Behind a linear axis stands its motor, with an encoder and two wire looms that need protection. The part encloses them over 106 mm, between a cast flange in front and a plastic cap behind.

Heights are from the machine's seat.
- Motor: 56.4 mm square with 4 mm corner chamfers, its axis at 31 mm.
- The looms lie on top of the motor, up to 73 mm high.
- Flange and cap are 60 mm wide at the foot and 54.4 mm at the top, with flanks that curve in above 50 mm. They reach from 0.5 to 75 mm. The part should end flush with them. Each has a lip, 3 mm long, that will be fitted to the part's inside.
- Two M3 bolts run from cap to flange, at ±24 mm and 64 mm height. They must be guided, so that they find their threads unseen.
- The motor runs at about 70 °C, and the surface should help to cool it.

6,000 a year, handled and seen.

The same section over the whole length, good heat conduction and a visible surface point to an aluminium extrusion, sawn to 106 mm and anodised.

Motor and outline leave little room: 60 - 56.4 = 3.6 mm over both sides. With a 1.4 mm wall the inside is 57.2 mm wide, which gives the motor 0.4 mm on each side. Where its upper chamfers begin, at 55.2 mm, the flanks have curved in by 0.13 mm, which leaves 0.27 mm. The bottom wall's inside is at 1.9 mm, under the motor's 2.8 mm.

The bolts are guided by two ports that stand in from the flanks, 6.4 mm high with 3.8 mm bores. They lie above the motor, whose top is at 59.2 mm, and leave the middle free for the looms.

Each bore opens to the inside by a slit of 2 mm. So the die needs only one core for the whole section, not two thin extra ones. The bolts, 2.7 mm at the shank, can't slip out through the slit.

No holes are drilled: the part is trapped between flange and cap.

The part in FreeCAD (millimetres):

```python
"""Motor cover."""

import math
import FreeCAD as App
import Part
from FreeCAD import Vector

TOP_R = 3
CLEAR_Z = 0.5  # the cover stays clear of the machine's seat
UNIT_W, UNIT_TOP_W, UNIT_BOW_Z, UNIT_TOP_Z, UNIT_FOOT_R = 60, 54.4, 50, 75, 2
SLEEVE_L, SLEEVE_T = 106, 1.4
TIE_SCREWS = [(-24, 64), (24, 64)]  # through cap and cover into the motor flange
PORT_D, PORT_BORE, PORT_SLIT = 6.4, 3.8, 2


def line(a, b):
    return Part.LineSegment(Vector(a[0], 0, a[1]), Vector(b[0], 0, b[1])).toShape()


def arc(a, b, c):
    return Part.Arc(*[Vector(x, 0, z) for x, z in (a, b, c)]).toShape()


def sleeve(edges):
    """A closed outline in the XZ plane, drawn out over the cover's length."""
    return Part.Face(Part.Wire(edges)).extrude(Vector(0, SLEEVE_L, 0))


def bowed(width, top_width, bottom, bow, top, top_r, foot_r):
    """The outline that flange, cover and cap share: upright flanks that bow inwards at the top."""
    w = width / 2
    lean = (width - top_width) / 2
    bow_r = (lean**2 + (top - bow)**2) / (2 * lean)
    bow_x = w - bow_r  # centre of the bow, level with its start
    # the top rounding touches the bow from inside, at this angle
    angle = math.asin((top - top_r - bow) / (bow_r - top_r))
    top_x = bow_x + (bow_r - top_r) * math.cos(angle)
    mid = (angle + math.pi / 2) / 2
    foot_mid = foot_r * (1 - math.sqrt(0.5))

    def flank(s):
        """One side from foot to top; s is the sign of its x."""
        bow_end = (s * (bow_x + bow_r * math.cos(angle)), bow + bow_r * math.sin(angle))
        return [
            arc((s * (w - foot_r), bottom), (s * (w - foot_mid), bottom + foot_mid), (s * w, bottom + foot_r)),
            line((s * w, bottom + foot_r), (s * w, bow)),
            arc((s * w, bow), (s * (bow_x + bow_r * math.cos(angle / 2)), bow + bow_r * math.sin(angle / 2)), bow_end),
            arc(bow_end, (s * (top_x + top_r * math.cos(mid)), top - top_r + top_r * math.sin(mid)), (s * top_x, top)),
        ]

    foot_line = line((-w + foot_r, bottom), (w - foot_r, bottom))
    top_line = line((top_x, top), (-top_x, top))
    return [foot_line] + flank(1) + [top_line] + flank(-1)[::-1]


def unit_outline(inset=0, bottom=CLEAR_Z, least_foot_r=1):
    return bowed(UNIT_W - 2 * inset, UNIT_TOP_W - 2 * inset, bottom + inset, UNIT_BOW_Z, UNIT_TOP_Z - inset, max(TOP_R - inset, 1.2), max(UNIT_FOOT_R - inset, least_foot_r))


def port(x, z):
    """Where a screw port of the motor cover stands in from its flank."""
    r = PORT_D / 2
    s = math.copysign(1, x)
    end = x + 10 * s
    return [
        arc((x, z - r), (x - s * r, z), (x, z + r)),
        line((x, z + r), (end, z + r)),
        arc((end, z + r), (end + s * r, z), (end, z - r)),
        line((end, z - r), (x, z - r)),
    ]


def bores():
    """Both screw bores and the slit that joins them."""
    x, z = TIE_SCREWS[1]
    r, h = PORT_BORE / 2, PORT_SLIT / 2
    neck = x - math.sqrt(r**2 - h**2)
    return [
        line((-neck, z - h), (neck, z - h)),
        arc((neck, z - h), (x + r, z), (neck, z + h)),
        line((neck, z + h), (-neck, z + h)),
        arc((-neck, z + h), (-x - r, z), (-neck, z - h)),
    ]


inside = sleeve(unit_outline(SLEEVE_T))
for x, z in TIE_SCREWS:
    inside = inside.cut(sleeve(port(x, z)))

cover = sleeve(unit_outline()).cut(inside).cut(sleeve(bores()))

result = cover.removeSplitter()
Part.show(result)
```
